One part, used at both ends of the tube that carries a buoy's weather instruments. At the lower end it joins the tube to the mast; at the upper end, turned over, it holds a flat antenna.

Take z = 0 on its joint face and the tube's axis as centre.
- The tube is aluminium, 60 mm outside with a 3 mm wall, and is joined for good. Its end sits 20 mm from the joint face.
- Mast and antenna both have a 124 mm round face, a 50 mm recess 5 mm deep, and four M8 threads at radius 50 mm, at 45 degrees to the axes. The mast also has a 6 mm pin at radius 52 mm, 0 degrees.
- Cables with 15 mm plugs pass through the middle, beside other leads; keep 40 mm free.

Wind bends the lower joint with 0.2 kN·m. Salt air. Two a buoy, 60 a year.

Everything on this part is round about one axis, apart from five holes. It is turned from 6061 aluminium bar in two set-ups, then drilled.

A pilot 49.8 mm across and 4 mm high centres it in the recess. The flange is 124 mm wide and 10 mm thick. Its four 9 mm holes take M8 screws. In the wind each carries at most 2 × 200 / (4 × 0.05) = 2 kN. A 6.2 mm hole over the pin sets the head's direction.

From the flange a collar rises to 55 mm, tapering from 78 to 66 mm. At its root it leaves 3 mm beside a 16 mm washer. Just below the chamfer at its tip the wall is down to 2.9 mm, close to the tube's 3 mm, so both heat evenly when welded.

The socket is 60.4 mm wide and 35 mm deep. Its 0.4 mm of play over that depth would let the tube lean by 11 mm in a metre, so a jig must hold the tube square to the joint face while it is welded. The weld then carries the wind's bending, and needs a 3 mm fillet all round: 200 000 / (π × 30² × 2.1) = 34 N/mm², where welded 6061 yields in shear at about 60 N/mm². Below it a 42 mm bore passes the cables, and its shoulder stops the tube at 20 mm.

CAD program (FreeCAD, mm):

```python
"""Head hub."""

from math import cos, radians, sin

import FreeCAD as App
import Part
from FreeCAD import Vector

PLATE = 10
INDEX_PLAY_D = 6.2
COUPLING_D = 124
COUPLING_BOLT_R = 50
HUB_H, HUB_ROOT_D, HUB_TIP_D, SOCKET, PILOT_D, PILOT_H, LEAD_BORE = 55, 78, 66, 35, 50, 4, 42
HEAD_D = 60
CLEAR = {4: 4.5, 6: 6.6, 8: 9, 10: 11, 12: 13.5, 16: 17.5, 20: 21}  # clearance holes, ISO 273: medium, and fine for M20


def polar(r, angle, z=0):
    return Vector(r * cos(radians(angle)), r * sin(radians(angle)), z)


HEAD_INDEX = Vector(COUPLING_BOLT_R + 2, 0, 0)
COUPLING_HOLES = [polar(COUPLING_BOLT_R, 45 + 90 * k) for k in range(4)]


def turned(*profile):
    """A round body from its half section in the XZ plane."""
    points = [Vector(x, 0, z) for x, z in profile]
    face = Part.Face(Part.makePolygon(points + points[:1]))
    return face.revolve(Vector(0, 0, 0), Vector(0, 0, 1), 360)


def hole(position, diameter):
    """A cutter through the plate."""
    return Part.makeCylinder(diameter / 2, PLATE + 2, position - Vector(0, 0, 1))


HUB_SECTION = [(LEAD_BORE / 2, -PILOT_H), (PILOT_D / 2 - 0.6, -PILOT_H), (PILOT_D / 2 - 0.1, 0.5 - PILOT_H), (PILOT_D / 2 - 0.1, 0), (COUPLING_D / 2, 0),
               (COUPLING_D / 2, PLATE), (HUB_ROOT_D / 2, PLATE), (HUB_TIP_D / 2, HUB_H), (HEAD_D / 2 + 0.7, HUB_H), (HEAD_D / 2 + 0.2, HUB_H - 0.5),
               (HEAD_D / 2 + 0.2, HUB_H - SOCKET), (LEAD_BORE / 2, HUB_H - SOCKET)]

holes = [hole(position, CLEAR[8]) for position in COUPLING_HOLES]
holes.append(hole(HEAD_INDEX, INDEX_PLAY_D))

result = turned(*HUB_SECTION).cut(holes)
Part.show(result)
```
